Lower half of a toy car's rear axle housing, which rolls 20° each way on the gearbox. Origin: middle of the cross shaft. x runs along it, y towards the gearbox; the split is z = 0.

- Cross shaft 2 mm; crown gear 14 mm across, its hub ending at x = 5.4.
- Wheel-arm sleeves turn in both ends: 4.76 mm across at x = ±7.4, widening to 5 at ±18.95.
- End caps from x = ±14.5, sockets 2.8 deep: 9 mm round with flats 4 and 3.7 from the axis. The 4 mm flat faces away from the gearbox, 60° down.
- Pinion 6.2 mm across, y = 5.2 to 8.2, on a 2 mm shaft along y.
- Gearbox sleeve: 9.8 mm, y = 21.7 to 24.7. Flange: 13 mm, y = 20.1 to 21.7, with lugs up and down to radius 7.6, 3 mm wide at the tip and widening inwards by 20° a side. They stop the roll at 0.5 N m.
- Upper half: pegs for 2 mm holes, 2.8 long, at (±9.2, 6.6) and (0, −10.1).
- 100,000 yearly.

Every shaft axis lies in the split, so each bearing is a half-round and the shell moulds in ABS without slides. Ridges on the core run out through the openings.

A drum of 8.7 mm radius with 1.2 mm walls houses the crown. Behind the crown's hub, and behind the pinion, the bore closes to 2.2 mm as a shaft bearing. Each arm sleeve runs in two short bearings, one near x = 8 and one at the housing's end, with 0.1 of play. That long base holds the arm's lean to 0.6°.

The neck closes round the gearbox sleeve with a 10 mm bore. A window 8.1 mm wide lets the lower lug swing 20° before it meets the side. At 0.5 N m each lug presses with 41 N on about 1.8 mm², or 23 MPa.

The end spigots are 0.08 mm over the caps' sockets, so the caps clamp the two halves. Their unlike flats let a cap on one way only. Three 2 mm sockets take the pegs.

The model, in FreeCAD:

```python
"""Rear axle bottom."""

import math
import FreeCAD as App
import Part
from FreeCAD import Vector

WALL = 1.2
FINE_DRAFT = 0.6  # bores, and walls that guide
SEAT_GRIP = 0.08  # an axle's split end in its cap
PLAY = 0.2  # a running bore over its shaft
CLOSE_PLAY = 0.1  # the bores that keep the spur gears' centres, and the pivots that a hand sets
FLOAT = 0.15  # end float of a turning piece
LEAD_IN = 0.3
PEG, PEG_L = 2.0, 2.8
SEAT_L = PEG_L + 0.1
AXLE_Y = 30
ARM_DROP = 15
NOTCHES = 8
STEP = 360 / NOTCHES
MIDDLE_DROP = ARM_DROP + STEP  # an arm has three stances, between stops a notch either side of this one
TWIST = 20
SHAFT = 2.0
SPLIT_Y = -1.5
REAR_DEPTH = 5.1
BACK_Y = SPLIT_Y + REAR_DEPTH
SLEEVE_D = 9.8
SLEEVE_FLANGE = 13
SHOULDER_L = 1.7
JOURNAL_L, FLANGE_T = 3.0, 1.6
LUG_W, LUG_R = 3.0, 7.6  # two lugs bear a hand's twist of 0.5 N m at 23 MPa
DRUM_R, DRUM_X = 8.7, 7.6
AXLE_R, AXLE_X = 5.5, 14.4
BARREL_R = 8.1
SPIGOT_D, SPIGOT_FLATS = 9, (4, 3.7)  # unlike flats, so that a cap goes on one way only
CROWN_BACK = 5.4
PINION_TO = 8.2
SHELL_PEGS, SHELL_BOSS = [(9.2, 6.6), (-9.2, 6.6), (0, -10.1)], 4.4
CAP_X = AXLE_X + 0.1
CAP_RIM = 1.5
INDEX_W = 2.8
PIVOT_D, PIVOT_X = 5, 7.4  # an arm's sleeve runs in the axle up to here, so it leans 0.6 degrees at most
ARM_X = CAP_X + CAP_RIM + INDEX_W + FLOAT
ORIGIN = Vector(0, 0, 0)
DOWN = Vector(0, 0, -1)


def turned(origin, axis, profile):
    """Revolves (radius, height) corners about an axis."""
    out = Vector(0, 1, 0) if axis.x else Vector(1, 0, 0)
    points = [origin + out * r + axis * h for r, h in profile]
    return Part.Face(Part.makePolygon(points + points[:1])).revolve(origin, axis, 360)


def post(origin, axis, d, length):
    return turned(origin, axis, [(0, 0), (d / 2, 0), (d / 2, length), (0, length)])


def socket(origin, axis, d, depth=SEAT_L):
    return turned(origin, axis, [(0, 0), (d / 2 + LEAD_IN * 0.7, 0), (d / 2, LEAD_IN), (d / 2, depth), (0, depth)])


TOWER_AXIS = Vector(0, 1, 0)
CROSS_AXIS = Vector(1, 0, 0)
REAR_MOUTH = AXLE_Y - BACK_Y - SHOULDER_L
SIDE_BOSS_Y, SIDE_BOSS_X = 12.2, 10.6


def pivot_r(x, play=0):
    """The radius of an arm's drafted sleeve, or of its bearing, x from the car's middle."""
    return (PIVOT_D + play) / 2 - (ARM_X - x) * math.tan(math.radians(FINE_DRAFT))


mouth, tube = REAR_MOUTH, 7
play, twist = PLAY, math.radians(TWIST)  # the rear axle turns on its sleeve
flange = mouth - JOURNAL_L - FLANGE_T
wall, room, bore, lean = flange - 0.1 - WALL, DRUM_R - WALL, (SHAFT + PLAY) / 2, 0.15

half = [(AXLE_R - 0.3, AXLE_X), (AXLE_R, AXLE_X - 0.4), (AXLE_R, DRUM_X),
        (DRUM_R - 1.6, DRUM_X - 0.9), (DRUM_R - 0.5, 5.2), (DRUM_R, 3.6)]
axle = turned(ORIGIN, CROSS_AXIS,
              [(0, AXLE_X + lean), *half, *((r, -x) for r, x in reversed(half)), (0, -AXLE_X - lean)])
parts = [turned(ORIGIN, TOWER_AXIS,
                [(0, 3), (tube, 3), (tube, wall - 1.2), (BARREL_R, wall - 0.2), (BARREL_R, mouth - 0.7),
                 (BARREL_R - 0.5, mouth - 0.2), (0, mouth)])]

# the keyed ends of the axle; the deeper flat points to the arm's middle stance
low, high = SPIGOT_FLATS[0] + SEAT_GRIP / 2, SPIGOT_FLATS[1] + SEAT_GRIP / 2
flats = Part.makeBox(50, 2 * SPIGOT_D, low + high, Vector(-25, -SPIGOT_D, -low))
flats = flats.rotated(ORIGIN, CROSS_AXIS, MIDDLE_DROP - 90)
for side in (1, -1):
    end, outward = Vector(side * AXLE_X, 0, 0), Vector(side, 0, 0)
    spigot = post(end, outward, SPIGOT_D + SEAT_GRIP, PEG_L).common(flats)
    tip_cut = turned(end, outward,
                     [(0, PEG_L), (SPIGOT_D / 2 - 0.3, PEG_L - lean), (SPIGOT_D / 2 + 0.1, PEG_L - 0.6),
                      (SPIGOT_D / 2 + 0.1, PEG_L + 0.1), (0, PEG_L + 0.1)])
    parts.append(spigot.cut(tip_cut))
parts.append(post(Vector(-SIDE_BOSS_X, SIDE_BOSS_Y, 0), CROSS_AXIS, 4.8, 2 * SIDE_BOSS_X))

rib_r, half_w = BARREL_R + 0.7, 0.55
for y in (wall - 2.6, mouth - 2.6):  # two ribs round the neck
    parts.append(turned(ORIGIN, TOWER_AXIS,
                        [(0, y - half_w - 0.3), (rib_r, y - half_w), (rib_r, y + half_w), (0, y + half_w + 0.3)]))
for x, y in SHELL_PEGS:
    parts.append(post(Vector(x, y, 0), DOWN, SHELL_BOSS, SEAT_L))

shell = axle.multiFuse(parts)
shell = shell.cut(Part.makeBox(60, 60, 20, Vector(-30, -30, 0))).removeSplitter()
for side in (1, -1):
    shell = shell.cut(post(Vector(side * SIDE_BOSS_X, SIDE_BOSS_Y, 0), Vector(-side, 0, 0), 2.6, 2.5))

# two bearings for each arm's sleeve, and rooms for the crown, the pinion and the gearbox's sleeve, with a shaft bearing behind each gear
tip, inner, outer, mouth_x = PIVOT_X - 0.4, PIVOT_X + 1.4, AXLE_X - WALL, AXLE_X + PEG_L - 0.4
half = [(pivot_r(mouth_x, CLOSE_PLAY) + 0.2, AXLE_X + 4),
        (pivot_r(mouth_x, CLOSE_PLAY) + 0.2, mouth_x + LEAD_IN),
        *((pivot_r(x, CLOSE_PLAY), x) for x in (mouth_x, outer)),
        (AXLE_R - WALL, outer - lean), (AXLE_R - WALL, inner + 0.5),
        (pivot_r(inner) + 0.3, inner + LEAD_IN),
        *((pivot_r(x, CLOSE_PLAY), x) for x in (inner, tip)),
        (bore, tip - 0.1), (bore, CROWN_BACK + FLOAT),
        (room - 1.4, CROWN_BACK), (room - 0.2, 4.5), (room, 3.4)]
shell = shell.cut(turned(ORIGIN, CROSS_AXIS,
                         [(0, AXLE_X + 4), *half, *((r, -x) for r, x in reversed(half)), (0, -AXLE_X - 4)]))
seat = PINION_TO + FLOAT
shell = shell.cut(turned(ORIGIN, TOWER_AXIS,
                         [(0, 3), (3.7, 3), (3.7, seat - 0.05), (bore, seat + 0.05), (bore, seat + WALL),
                          (tube - WALL, seat + WALL + lean), (tube - WALL, wall - lean), (SHAFT, wall),
                          (SHAFT, flange - 0.05), (SLEEVE_FLANGE / 2 + 0.3, flange - play / 2),
                          (SLEEVE_FLANGE / 2 + 0.3, flange + FLANGE_T + play / 4),
                          ((SLEEVE_D + play) / 2, flange + FLANGE_T + play / 4 + 0.05),
                          ((SLEEVE_D + play) / 2, mouth + 1), (0, mouth + 1)]))
reach = LUG_W / 2 * math.cos(twist) + LUG_R * math.sin(twist) + 0.02
shell = shell.cut(Part.makeBox(2 * reach, FLANGE_T + 0.2, BARREL_R,
                               Vector(-reach, flange - 0.1, -3 - BARREL_R)))  # the window for a lug
for x, y in SHELL_PEGS:
    shell = shell.cut(socket(Vector(x, y, 0), DOWN, PEG))

result = shell.removeSplitter()
Part.show(result)
```
